The frame of a small mobile robot has a base plate and a top deck, 400 mm apart. Four identical uprights join them; with 200 robots that is 800 a year.

Heights are from the upright's foot. One M5 screw enters each end on the centre line, reaching 11 mm in at the foot and 13 mm at the top. An equipment shelf is held by one M4 screw at 95 mm, on a side face. On two of the uprights a control panel is held by M4 screws at 242 and 312 mm, on the face opposite the shelf's. These heights must be adjustable at assembly, and cables will be tied along the uprights.

Worst load: a person leans on the robot with 200 N, taken by a single upright. Dry, indoors.

Screws at different heights and on different faces, all adjustable, call for a slotted profile. I use stock 20 × 20 mm aluminium with a 6 mm slot in each face. M4 slot nuts go wherever they are needed, and cable ties find a hold too. One piece then serves all four places without cross holes.

Strength doesn't set the size. The section has about 180 mm², so 200 N gives roughly 1 MPa. What counts is a core thick enough for the end screws: the 4.2 mm centre bore takes an M5 thread and leaves about 1.5 mm of wall below each slot.

The threads are 16 mm deep, more than the 13 mm that the top screw reaches. The only work is sawing to 400 mm and tapping both ends. The saw cut matters, since equal lengths keep the deck level.

CAD program (CadQuery, mm):

```python
"""Post."""

import cadquery as cq

POST = 20
POST_L = 400
POST_BORE = 4.2
POST_THREAD = 16
POST_SLOT = [(3.1, 10), (3.1, 8.2), (5.5, 8.2), (5.5, 6.6), (2.9, 4)]  # slot 6

post = (
    cq.Workplane("XY")
    .rect(POST, POST)
    .extrude(POST_L)
    .edges("|Z")
    .fillet(1.5)
)

slot = (
    cq.Workplane("XY")
    .polyline([*POST_SLOT, *((-x, y) for x, y in POST_SLOT[::-1])])
    .close()
    .extrude(POST_L)
)
for a in range(0, 360, 90):
    post = post.cut(slot.rotate((0, 0, 0), (0, 0, 1), a))

post = (
    post.faces(">Z").workplane(origin=(0, 0, POST_L)).hole(POST_BORE)
    .faces(">Z").workplane(origin=(0, 0, POST_L)).hole(5, POST_THREAD)
    .faces("<Z").workplane(origin=(0, 0, 0)).hole(5, POST_THREAD)
)

result = post
```
